Behind the monitor, a swinging leg balances a lamp and steadies it against the casing's back. This is the leg's front half. Datum: the axle, along x; y to the rear, z up, with the leg plumb.

- Axle: 4 mm pin, 40 mm long. The saddle's lugs end at x ±16, its side walls begin at ±20.9.
- The saddle's floor, with its underside 6.25 mm below the axle, has slots from x ±16.1 outwards, y −9.7 to 8.5. Their ends must stop the leg at 14° forwards and 52° backwards.
- The casing's back stands 23 mm (thin monitor) to 3 mm (thick) ahead of the axle, its top 7.25 mm below it. The leg touches it through a 2 mm pad, pressed on by gravity alone, also when the monitor leans back 20°.
- Steel weight: 30 mm across, 37 mm long, 205 g, along x at z −38, pushed forwards by foam.
- A rear cover joins at y 0, with four 2.2 × 8 mm screws at x ±10, z −18 and −58. They enter from y 1.4, 6 mm deep.
- 25 N by hand anywhere; 60,000 a year.

Gravity presses the leg on only if the weight hangs behind the axle at every thickness, so the front must reach far forward. I put a toe of 10 mm radius with its centre at y −39, z −46. The leg then stands at 30° on the thin monitor and 49° on the thick one, and the weight is 19 to 29 mm behind the axle. Leaning back 20° still leaves 6.5 mm. The toe's top slopes at 35°, so it stays 6° off the casing at 49°.

It is an ABS moulding with 2 mm walls, 42 mm wide and 48 mm high. Two ribs form a cradle for the weight, and the screw bosses stand above and below it. A step 1.2 mm high locates the cover.

Two necks, 4 × 8.4 mm, carry the axle's holes. They lean 22° forwards, so that their flanks meet the slots' ends at the two stops. With 25 N at the toe, 72 mm out, they see 1800 / 94 = 19 MPa.

The model, in FreeCAD:

```python
"""Leg shell."""

from math import cos, radians, sin, tan

import FreeCAD as App
import Part
from FreeCAD import Vector

DRAFT = 1
PLAY = 0.2
SADDLE_H = 12.5
LUG_R = 4.2
AXLE_D = 4
PILOT_D = 1.8
PILOT_L = 6.5
BOSS_D = 4.6
LEG_L, LEG_W, LEG_H, LEG_T = 38, 42, 48, 2
LEG_TOP, LEG_BOTTOM = LEG_H / 2 - LEG_L, -LEG_H / 2 - LEG_L
WEIGHT_D = 30
WEIGHT_GAP = 2
LEG_BACK, CORNER_R = WEIGHT_D / 2 + WEIGHT_GAP + LEG_T, 4
TOE_Y, TOE_Z, TOE_R, INSTEP, SOLE = -39, -46, 10, 35, 2  # centre and radius; the slopes of its top and underside
HEEL_Y, ARCH_Y = -10, -15
CRADLE_X, CRADLE_T, CRADLE_Y = 10, 1.8, -3
KNUCKLE_X, KNUCKLE_T, NECK_LEAN = 18.3, 4, 22
LEG_SCREWS = [(x, z - LEG_L) for z in (20, -20) for x in (-CRADLE_X, CRADLE_X)]
STEP_W, STEP_H = 0.9, 1.2


def posts(offset, d, length, taper, turn=0):
    """Round bosses or holes at the screws, that start on a plane parallel to the parting."""
    end_r = d / 2 - abs(length) * tan(radians(taper))
    result = []
    for x, z in LEG_SCREWS:
        post = Part.makeCone(d / 2, end_r, abs(length))
        # A quarter turn puts the seam inside the nearest wall
        post.rotate(Vector(0, 0, 0), Vector(0, 0, 1), turn if z > -LEG_L else -turn)
        post.rotate(Vector(0, 0, 0), Vector(1, 0, 0), 90 if length > 0 else -90)
        post.translate(Vector(x, -offset, z))
        result.append(post)
    return result


def plate(x, width, start, end, taper):
    """An upright plate that thins by its draft from start to end along Y."""
    wide = width / 2
    thin = wide - abs(end - start) * tan(radians(taper))
    corners = [(x - wide, start), (x + wide, start), (x + thin, end), (x - thin, end), (x - wide, start)]
    outline = Part.makePolygon([Vector(px, py, -2 * LEG_L) for px, py in corners])
    return Part.Face(outline).extrude(Vector(0, 0, 4 * LEG_L))


def leg_outline(inset):
    """The front of the leg from the side: the toe, and a heel for the lower screws."""
    top, bottom, draft = LEG_TOP - inset, LEG_BOTTOM + inset, LEG_BACK * tan(radians(DRAFT))
    half, shift = (INSTEP + SOLE) / 2, inset * tan(radians(45 / 2))
    reach = (TOE_R - inset) / sin(radians(half))
    tip_y = TOE_Y - reach * cos(radians(half - SOLE))
    tip_z = TOE_Z - reach * sin(radians(half - SOLE))
    shoulder = (tip_y + (top - draft - tip_z) / tan(radians(INSTEP)), top - draft)
    arch = (ARCH_Y + shift, tip_z - (ARCH_Y + shift - tip_y) * tan(radians(SOLE)))
    front = [shoulder, (tip_y, tip_z), arch, (HEEL_Y + shift, bottom + draft)]
    points = [Vector(-LEG_W, y, z) for y, z in [(0, top), *front, (0, bottom), (0, top)]]
    outline = Part.Face(Part.makePolygon(points)).extrude(Vector(2 * LEG_W, 0, 0))
    for corner, radius in zip(front, (CORNER_R, TOE_R, -CORNER_R, CORNER_R)):
        middle = Vector(0, *corner)
        nearest = min(outline.Edges, key=lambda e: e.CenterOfMass.distanceToPoint(middle))
        outline = outline.makeFillet(abs(radius - inset), [nearest])
    return outline


def leg_half(inset=0):
    """The front half of the leg, or the room inside it."""
    width = plate(0, LEG_W - 2 * inset, 0, -2 * LEG_L, DRAFT)
    half = leg_outline(inset).common(width).Solids[0]
    faces = sorted(half.Faces, key=lambda f: f.CenterOfMass.x)
    edges = [e for e in faces[0].Edges + faces[-1].Edges if e.CenterOfMass.y < -0.1]
    return half.makeFillet(max(LEG_T - inset, 0.5), edges)


def cradle():
    """Two ribs that seat the weight, and the screw bosses above and below it."""
    depth = TOE_R - TOE_Y
    weight = Part.makeCylinder(WEIGHT_D / 2, LEG_W, Vector(-LEG_W / 2, 0, -LEG_L), Vector(1, 0, 0))
    left, right = [plate(x, CRADLE_T, -depth, CRADLE_Y, DRAFT / 2) for x in (-CRADLE_X, CRADLE_X)]
    return (
        left.fuse(right)
        .cut(weight)
        .multiFuse(posts(0, BOSS_D, depth, -DRAFT / 2, turn=90))
        .common(leg_half(LEG_T / 2))
    )


# Step that sets the cover
step_l = LEG_W - 2 * (LEG_T - STEP_W)
step_h = LEG_H - 2 * (LEG_T - STEP_W)
step = Part.makeBox(step_l, STEP_H, step_h, Vector(-step_l / 2, 0, -LEG_L - step_h / 2))
step = step.makeFillet(STEP_W, [e for e in step.Edges if e.BoundBox.YLength > STEP_H / 2])
room = leg_half(LEG_T)
mouth = max(room.Faces, key=lambda f: f.CenterOfMass.y).extrude(Vector(0, STEP_H, 0))
shell = leg_half().fuse(step).cut(room).cut(mouth)

# Knuckles on leaning necks, whose flanks meet the base when the leg is shut and open
lean = radians(NECK_LEAN)
neck_end = LEG_TOP - LEG_T / 2
side = -LEG_W / 2
back = Vector(side, LUG_R * cos(lean), -LUG_R * sin(lean))
crown = Vector(side, LUG_R * sin(lean), LUG_R * cos(lean))
front = Vector(side, -LUG_R * cos(lean), LUG_R * sin(lean))
neck = Part.makePolygon([
    back,
    Vector(side, 0, -LUG_R / sin(lean)),
    Vector(side, 0, neck_end),
    Vector(side, neck_end * tan(lean) - LUG_R / cos(lean), neck_end),
    front,
])
knuckle = Part.Face(Part.Wire([Part.Arc(front, crown, back).toShape(), *neck.Edges]))
axle = Part.makeCylinder((AXLE_D + PLAY) / 2, LEG_W, Vector(side, 0, 0), Vector(1, 0, 0))
knuckle = knuckle.extrude(Vector(LEG_W, 0, 0)).cut(axle)
# The plates thin by their draft on both sides of the parting
plates = [
    plate(x, KNUCKLE_T, 0, end, DRAFT / 2)
    for x in (-KNUCKLE_X, KNUCKLE_X)
    for end in (-SADDLE_H, SADDLE_H)
]
knuckles = plates[0].multiFuse(plates[1:]).common(knuckle)

shell = (
    shell.fuse(knuckles)
    .removeSplitter()
    .fuse(cradle())
    .multiFuse(posts(0, BOSS_D, -STEP_H - PLAY, DRAFT / 2))
    .cut(posts(-STEP_H - PLAY, PILOT_D, PILOT_L + 4, DRAFT / 2))
)

result = shell
Part.show(result)
```
